The trolley's cargo lid is pulled shut by a latch, which grips a 6 mm spring pin, 60 mm long. You are designing the piece that holds this pin to the lid.

Datum: the pin's middle. The pin lies along y, up the lid's slope; z is the way the lid opens. The latch is 60 mm wide in x, 18 thick in y, and reaches z = 12. Moulding scatter and heat can shift it by 11 mm either way along y.

The lid's curved inside passes about 37 mm above the pin, 27° steeper than y. A steel rib under the lid ends at y = 37, z = 40, pointing down the slope and 21° inward; it is a square tube with a 17 mm bore. Pull on the pin: 150 N. Frost to summer heat. 300 yearly.

The shape has to meet a curved lid, a slanting tube and a pin, all at odd angles. At 300 a year that is a case for printing in PA12, with no tool and no draft.

Two cheeks hold the pin's ends and straddle the latch. They stand 44 mm apart, which leaves 13 mm on each side of an 18 mm latch against the 11 mm it may shift. Their inner faces flare by 5 mm at the nose, to guide the lid down if it comes in at the limit.

Each cheek is 8 mm thick and 16 wide. With the latch 11 mm off centre, one cheek takes 150 x 37 / 52 = 107 N. On the 10 x 8 mm left beside the pin's hole, the stress is 1.3 MPa.

A 40 x 64 mm pad follows the lid's inside with 0.15 mm left for adhesive. A spigot, 16.7 mm square and 30 long, is bonded into the rib. So the latch's pull goes into steel. The pad steadies the lid, but it also carries the lower cheek, 41 mm beyond the block at the rib's end. There 107 N bends its 40 x 6.35 mm section with 4.4 N m. That is about 16 MPa even without the glued lid's help, against some 48 MPa for printed PA12 at room temperature. This, not the cheek, is the most loaded place.

In summer heat it is too much. The pull lasts as long as the lid is shut, and at 70 °C PA12 has only about half that strength and creeps well below it. The part as drawn therefore still needs a web under the pad, 20 mm wide, from the block towards the lower cheek. Its lower face lies level at z = 23, 11 mm above the latch. The worst section, 17 mm from the cheek's middle, then has a modulus of 330 mm³ against 107 x 17 = 1,800 N mm, which makes 5.5 MPa. Before the series, hang 150 N on a first print for a week at 70 °C, 11 mm off centre towards the lower cheek.

The part in FreeCAD (millimetres):

```python
"""Striker, built where it stands in the trolley: origin on the floor under the front axle, +y to the rear, z up.

The brief's datum is the plane LATCH: the pin's middle, at (0, -208.2, 686.9), with y rising 40 degrees to the rear.
"""

import math
import FreeCAD as App
import Part
from FreeCAD import Vector

SIDES = (1, -1)


def polar(r, angle):
    return r * math.cos(math.radians(angle)), r * math.sin(math.radians(angle))


PIN_D = 6
SKIN = [(296, 332, -318, 562, 3.4), (476, 331, -303, 561, 3.35), (656, 329, -261, 558, 3.25),
        (836, 322, -176, 550, 3.15), (1016, 304, -55, 533, 3.1), (1196, 270, 96, 506, 3.1)]
WAIST = 0.62
TAIL_R = 70
STEP = 2
ROOF_Z = SKIN[-1][0] - STEP
LID_TILT = 40
LID_T = 3
SEAL_T = 6.5
LID_BACK = 320
LID_PLANE = App.Placement(Vector(0, 0, 0), App.Rotation(Vector(1, 0, 0), LID_TILT))
LID_HOLE_Y = LID_BACK - 40
LID_BAR = (25, 6)
RIB = 20
RIB_LEGS = [(160, 0), (180, 49), (195, 54), (167, 61)]
RIB_START = Vector(0, LID_HOLE_Y - LID_BAR[0] / 2, ROOF_Z - LID_T - RIB / 2)
LATCH = LID_PLANE * App.Placement(Vector(0, 282, 660), App.Rotation())  # about the striker's pin
STRIKER_PAD, STRIKER_PIN_L, CHEEK_T, CHEEK_R, CHEEK_NOSE, CHEEK_FLARE, STRIKER_TAIL = (40, 64), 60, 8, 8, 16, (5, 10), (16.7, 30)


def rounded_block(width, length, height, radius, z=0):
    """A block centred on the z axis, its upright edges rounded."""
    block = Part.makeBox(width, length, height, Vector(-width / 2, -length / 2, z))
    return block.makeFillet(radius, [e for e in block.Edges if e.BoundBox.ZLength > height / 2])


def nose_point(row, angle):
    z, half, nose, tail, n = row
    waist, s, c = nose + WAIST * (tail - nose), math.sin(angle), abs(math.cos(angle))
    r = (abs(s) ** n + c ** n) ** (-1 / n)
    return Vector(half * r * s, waist + (nose - waist) * r * c, z)


def lean(values, k):
    """How fast a size changes with height at row k."""
    step = SKIN[1][0] - SKIN[0][0]
    if 0 < k < len(values) - 1:
        return (values[k + 1] - values[k - 1]) * (1 / (2 * step))
    way = 1 if k == 0 else -1
    return (values[k + way] * 4 - values[k] * 3 - values[k + 2 * way]) * (way / (2 * step))


def skin_section(k, depth):
    z, half, _, tail, _ = row = SKIN[k]
    half -= depth * math.hypot(1, lean([r[1] for r in SKIN], k))
    tail -= depth * math.hypot(1, lean([r[3] for r in SKIN], k))
    points = []
    for angle in map(math.radians, range(-90, 91, 10)):
        if abs(angle) < 1.5:
            along = nose_point(row, angle + 1e-4) - nose_point(row, angle - 1e-4)
            along.normalize()
        else:
            along = Vector(0, angle / abs(angle), 0)
        out = Vector(along.y, -along.x, 0)
        slope = lean([nose_point(r, angle) for r in SKIN], k).dot(out)
        points.append(nose_point(row, angle) - out * (depth * math.hypot(1, slope)))
    pitch = (points[1] - points[0]).Length
    nose = Part.BSplineCurve()
    nose.interpolate(Points=points, InitialTangent=Vector(0, -pitch, 0), FinalTangent=Vector(0, pitch, 0),
                     Parameters=[float(i) for i in range(len(points))])
    r = TAIL_R - depth
    inset = r * (1 - math.sqrt(0.5))
    right, right_back = Vector(half, tail - r, z), Vector(half - r, tail, z)
    left, left_back = Vector(-half, tail - r, z), Vector(r - half, tail, z)
    back = [
        Part.LineSegment(points[-1], right),
        Part.Arc(right, Vector(half - inset, tail - inset, z), right_back),
        Part.LineSegment(right_back, left_back),
        Part.Arc(left_back, Vector(inset - half, tail - inset, z), left),
        Part.LineSegment(left, points[0]),
    ]
    return Part.Wire([curve.toShape() for curve in [nose, *back]])


def skin(depth):
    """The shell's smooth body, at a depth under its outermost surface."""
    return Part.makeLoft([skin_section(k, depth) for k in range(len(SKIN))], True, False, False, 8)


def rib_end():
    end = Vector(RIB_START)
    for length, slope in RIB_LEGS:
        end = end - Vector(0, *polar(length, slope))
    return App.Placement(end, App.Rotation(Vector(1, 0, 0), 90 + RIB_LEGS[-1][1]))


def make_striker():  # bonded into the rib and inside the lid; its flared cheeks straddle the latch with 13 mm each way, for the shell's scatter and growth
    (flare, flare_l), (tail, tail_l), outside = CHEEK_FLARE, STRIKER_TAIL, STRIKER_PIN_L / 2
    inside = outside - CHEEK_T
    cheek = [(outside, 80), (inside, 80), (inside, flare_l - CHEEK_NOSE), (inside + flare, -CHEEK_NOSE), (outside, -CHEEK_NOSE)]
    latch, end = LATCH.toMatrix(), rib_end().toMatrix()

    striker = rounded_block(*STRIKER_PAD, 80, 6).transformed(latch)
    striker = striker.cut(skin(STEP + LID_T + SEAL_T))
    cheeks = []
    for s in SIDES:
        points = [Vector(-CHEEK_R, s * v, w) for v, w in cheek]
        profile = Part.Face(Part.makePolygon(points + points[:1]))
        cheeks.append(profile.extrude(Vector(2 * CHEEK_R, 0, 0)).transformed(latch))
    striker = striker.multiFuse(cheeks).removeSplitter()
    pin = Part.makeCylinder(PIN_D / 2, STRIKER_PIN_L, Vector(0, -outside, 0), Vector(0, 1, 0))
    striker = striker.cut(pin.transformed(latch))

    block = Part.makeBox(RIB, RIB + 6, RIB + 1, Vector(-RIB / 2, -(RIB + 6) / 2, 0))
    plug = rounded_block(tail, tail, tail_l, 2, -tail_l)
    striker = striker.multiFuse([block.transformed(end), plug.transformed(end)]).removeSplitter()
    return striker.common(skin(STEP + LID_T + 0.15)).removeSplitter()


result = make_striker()
Part.show(result)
```
